Front cover of a pavement delivery robot, running up into the roof. It keeps rain off the electronics. Sizes in mm; F is forward of the wheels' centre, H above ground.

- Side panels, 3 thick, begin 198 either side of the middle. Their edges run through F 380/H 300, F 371/H 480, F 320/H 600 and F 231/H 685. A 4 mm foam seal there must be squeezed to 2.8.
- Skirt below: top edge at H 236.
- Lid behind: front edge at F 108; it needs a 6 mm gap to swing.
- Passing through: service panel 309 × 158, centre H 434; camera bezel 214 × 60, centre H 643; two 52 mm lamps at ±134, H 305; two M18 sensors at ±182, H 480; four 18 mm legs at ±72, F 234 and F 160; a cable grommet for a 25 mm hole, 72 to the right, F 202.
- Fixing: ribs bonded inside it are screwed to the robot's frame.
- Sealing, by other parts: a gasket behind the service panel, cups behind the lamps, sealant under the camera bezel, under the tower that stands on the legs and in the seam to the skirt, and a gutter under the lid's gap.
- Sun and heavy rain.
- 60 a year, no steel moulds.

A large curved cover at 60 a year suits thermoforming: one buck and a router. ASA stands the sun, and the wall is 3 mm.

The middle is crowned past the side edges, by 38 mm low down and about 10 at the roof, which stiffens the sheet. At each side the skin steps inward, with a 5 mm outer radius and 10° of draft so that the sheet leaves the buck. It then runs on to 204 mm from the middle. That gives a lap of 5.6 mm under the side panel, with 2.8 mm left for the seal.

The openings are routed with room for each neighbour: 1.2 mm round the service panel, 0.8 round the camera bezel, 2 round the lamps and 3.5 on either side of the legs, though less fore and aft, where the roof slopes. The sensors get 18.5 mm holes. The rear edge stops at F 114, which leaves the lid its 6 mm, and the lower edge clears the skirt by 1.6 mm.

The part in build123d (millimetres):

```python
"""Nose. The origin is on the ground between the wheels; the front points to -y and the robot's left is +x, so F is -y and H is z."""

import functools
import math
from itertools import accumulate, pairwise
from build123d import *

SIDES = (1, -1)  # left, right
WALL = 3
GAP = 0.8
CREASE, HALF_WIDTH = 198, 243  # where the crowned middle meets the sides, and the flat of the sides
SEAM_Z = 237
LAP_X, LAP_DRAFT, LAP_R = (196.6, 204), 10, 5  # from the step to the edge; the step's draft and outer radius
LAP_GAP = 2.8
FOLD_Z, TUCK, TUMBLE = 407, 1.5, -1  # the sides lean in by these angles below and above this height
ROLL_SLOPE = 1.9  # how steeply a side leaves the crease, against its mean slope
OUTLINE = [
    (-375, 200, 38, 140), (-380, 300, 38, 142), (-379, 400, 37, 145), (-371, 480, 32, 145),
    (-351, 547, 28, 135), (-320, 600, 25, 119), (-282, 645, 21, 99), (-231, 685, 16, 76),
    (-174, 712, 12, 57), (-100, 727, 10, 47), (0, 729, 10, 46), (150, 728, 10, 46),
    (280, 726, 10, 45), (338, 723, 10, 44), (380, 706, 10, 43), (397, 665, 11, 44),
    (399, 610, 12, 48), (397, 520, 12, 52), (392, 400, 12, 54), (385, 290, 12, 54), (372, 200, 12, 54),
]
SWAGE, SWAGE_END = [(411, -378.4, -1), (402, -378.8, 2), (372, -379.9, -1)], 225  # the ledge along each flank: z, y of the crease, height over the skin; where it has run out
LID_FRONT = -114
PANEL_W, PANEL_H, PANEL_R, PANEL_Z = 311, 160, 50, 434
LAMP_X = 134
LAMP_Z = 305
LAMP_HOLE = 56
RANGER_X = 182
RANGER_Z = 480
BEZEL_W = 216
BEZEL_H = 62
BEZEL_R = 22
BEZEL_Z = 643
CAMERA_Z = 617
TOWER_FRONT = -281
TOWER_REAR = -139
CAP_TOP = 802
TOWER_Y = (TOWER_FRONT + TOWER_REAR) / 2
TOWER_LEG_X, TOWER_LEG_Y = 72, (-234, -160)


def level(z):
    """Sketch plane with (x, y); it extrudes upward."""
    return Plane.XY.offset(z)


def lengthwise(x):
    """Sketch plane with (y, z); it extrudes to the robot's left."""
    return Plane.YZ.offset(x)


def crosswise(y):
    """Sketch plane with (x, z); it extrudes forward."""
    return Plane.XZ.offset(-y)


def bosses(plane, points, d, height, mode=Mode.ADD):
    with BuildSketch(plane) as circles:
        with Locations(*points):
            Circle(d / 2)
    extrude(circles.sketch, amount=height, dir=plane.z_dir, mode=mode)


def holes(plane, points, d, depth):
    bosses(plane, points, d, depth, Mode.SUBTRACT)


def pads(plane, points, size, height, radius=0, mode=Mode.ADD):
    with BuildSketch(plane) as rectangles:
        with Locations(*points):
            if radius:
                RectangleRounded(*size, radius)
            else:
                Rectangle(*size)
    extrude(rectangles.sketch, amount=height, dir=plane.z_dir, mode=mode)


def pockets(plane, points, size, depth, radius=0):
    pads(plane, points, size, depth, radius, Mode.SUBTRACT)


RUN = [0, *accumulate(math.dist(a[:2], b[:2]) for a, b in pairwise(OUTLINE))]


@functools.cache
def crease_normals():
    crease = Edge.make_spline([Vector(0, y, z) for y, z, *_ in OUTLINE], parameters=RUN)
    return [Vector(1, 0, 0).cross(crease.tangent_at((0, y, z))) for y, z, *_ in OUTLINE]


def side_view(x, offsets, foot):
    """The crease, moved outward row by row and closed at the height foot."""
    points = [Vector(x, y, z) + normal * by for (y, z, *_), normal, by in zip(OUTLINE, crease_normals(), offsets)]
    chin, tail = points[0], points[-1]
    below = Wire.make_polygon([tail, (x, tail.Y, foot), (x, chin.Y, foot), chin], close=False)
    return Wire([Edge.make_spline(points, parameters=RUN), *below.edges()])


def crown_offsets(x, depth):
    return [crown * (1 - (x / CREASE) ** 2) - depth * math.hypot(1, 2 * crown * x / CREASE**2) for _, _, crown, _ in OUTLINE]


def crown_section(x, depth):
    return side_view(x, crown_offsets(x, depth), 170 - depth)


@functools.cache
def crown_body(depth=0):
    """Nose, roof and tail as one solid, this deep under the skin."""
    past = CREASE + 10 + depth
    return Solid.make_loft([crown_section(x, depth) for x in (-past, 0, past)])


def rolled(u):
    """How far a side has come out, from the crease (0) to its flat (1)."""
    return ROLL_SLOPE * u - (ROLL_SLOPE - 1) * u * u


def on_flank(side, y, z):
    """The plane of a side's flat at that place, with z outward and x level."""
    lean = math.radians(TUMBLE if z > FOLD_Z else TUCK)
    x = HALF_WIDTH + (z - FOLD_Z) * math.tan(lean)
    return Plane((side * x, y, z), x_dir=(0, side, 0), z_dir=(side * math.cos(lean), 0, -math.sin(lean)))


@functools.cache
def side_body(depth=0):
    """The left side as one solid, this deep under the skin."""
    rise = HALF_WIDTH - CREASE

    def section(u):
        slope = ROLL_SLOPE - 2 * (ROLL_SLOPE - 1) * u
        sunk = depth / math.hypot(1, slope)
        offsets = [-roll * u - (depth * math.hypot(roll, rise * slope) - sunk * roll) / (rise * slope) for *_, roll in OUTLINE]
        return side_view(CREASE + (rise + 0.2) * rolled(u) - sunk, offsets, 170 - depth)

    body = Solid.make_loft([section(u) for u in (-0.12, 0.16, 0.44, 0.72, 1)])
    for z in (SEAM_Z, CAMERA_Z):
        body = body.split(on_flank(1, 0, z).offset(-depth), Keep.BOTTOM)
    return body


@functools.cache
def flank_body(depth=0):
    """The left side with its ledge, this deep under the skin."""
    rise, roll = HALF_WIDTH - CREASE, OUTLINE[2][3]

    def section(z, crease, proud):
        flat, out = on_flank(1, 0, z).origin.X, proud - depth
        start, end = -0.1, 0.92
        slopes = [Vector(rise * (ROLL_SLOPE - 2 * (ROLL_SLOPE - 1) * u), roll) for u in (start, end)]
        front, corner = [Vector(CREASE + rise * rolled(u), crease + roll * u, z) + slope.cross(Vector(0, 0, 1)).normalized() * out for u, slope in zip((start, end), slopes)]
        corner = Vector(min(corner.X, flat + out), corner.Y, z)
        curve = Edge.make_bezier(front, front + slopes[0] * (end - start) / 2, corner)
        rear = Vector(flat - depth + min(proud, -0.2), SWAGE_END, z)
        return Wire([curve, *Wire.make_polygon([corner, rear, (front.X + 5, SWAGE_END, z), front], close=False).edges()])

    return side_body(depth) + Solid.make_loft([section(*row) for row in SWAGE], ruled=True)


@functools.cache
def step_body(depth=0):
    """Nose, roof and tail as far as the steps at both creases, this deep under the skin."""
    lean, corner, reach = math.radians(LAP_DRAFT), LAP_X[0] - 0.9 * depth, (LAP_R - depth) * 2 / 3
    flat, peak = crown_offsets(corner - reach, depth), crown_offsets(corner, depth)

    def on_step(side, down):
        return side_view(side * (corner + down * math.sin(lean)), [out - down * math.cos(lean) for out in peak], 170 - depth)

    def edge(side):
        middle = side_view(side * (corner - reach * (1 - math.sin(lean)) / 4), [(a + 3 * b - reach * math.cos(lean)) / 4 for a, b in zip(flat, peak)], 170 - depth)
        return [Solid.make_loft([crown_section(side * (corner - reach), depth), middle, on_step(side, reach)]), Solid.make_loft([on_step(side, reach), on_step(side, 24)])]

    return Solid.make_loft([crown_section(s * (corner - reach), depth) for s in (-1, 0, 1)]) + [*edge(1), *edge(-1)]


@functools.cache
def lapped_body(depth=0):
    """Nose, roof and tail with the laps under both sides, this deep under the skin."""
    lap = flank_body(WALL + LAP_GAP + depth).split(lengthwise(LAP_X[0] - depth))
    return step_body(depth) + [lap, lap.mirror(Plane.YZ)]


def on_skin(body, start, way):
    """The plane that touches a body where a ray meets it, with z outward and x level."""
    point, normal = min(body.find_intersection_points(Axis(start, way)), key=lambda hit: (hit[0] - Vector(start)).length)
    return Plane(point, x_dir=Vector(0, 0, 1).cross(normal), z_dir=normal)


@functools.cache
def on_nose(x, z):
    return on_skin(crown_body(), (x, -500, z), (0, 1, 0))


@functools.cache
def on_roof(x, y):
    return on_skin(crown_body(WALL / 2), (x, y, CAP_TOP), (0, 0, -1)).offset(WALL / 2)


def keep_layer(body, outer, inner=None):
    """Keeps what lies between two depths under the skin."""
    add(body(outer), mode=Mode.INTERSECT)
    if inner is not None:
        add(body(inner), mode=Mode.SUBTRACT)


TOWER_HOLE = 25  # for its four legs and the lidar's leads
TOWER_HOLES = [*[(s * TOWER_LEG_X, y) for s in SIDES for y in TOWER_LEG_Y], (-TOWER_LEG_X, TOWER_Y + 8)]
BARREL_HOLE = 18.5

with BuildPart() as nose:
    pads(level(SEAM_Z + GAP), [(0, LID_FRONT - 200)], (2 * LAP_X[1], 400), 600)
    keep_layer(lapped_body, 0, WALL)
    pockets(crosswise(-340), [(0, PANEL_Z)], (PANEL_W, PANEL_H), 100, PANEL_R)
    pockets(crosswise(-240), [(0, BEZEL_Z)], (BEZEL_W, BEZEL_H), 120, BEZEL_R)
    holes(crosswise(-340), [(s * LAMP_X, LAMP_Z) for s in SIDES], LAMP_HOLE, 100)
    for at in TOWER_HOLES:
        holes(on_roof(*at).offset(2), [(0, 0)], TOWER_HOLE, -8)
    for side in SIDES:
        holes(on_nose(side * RANGER_X, RANGER_Z).offset(2), [(0, 0)], BARREL_HOLE, -8)

result = nose.part
```
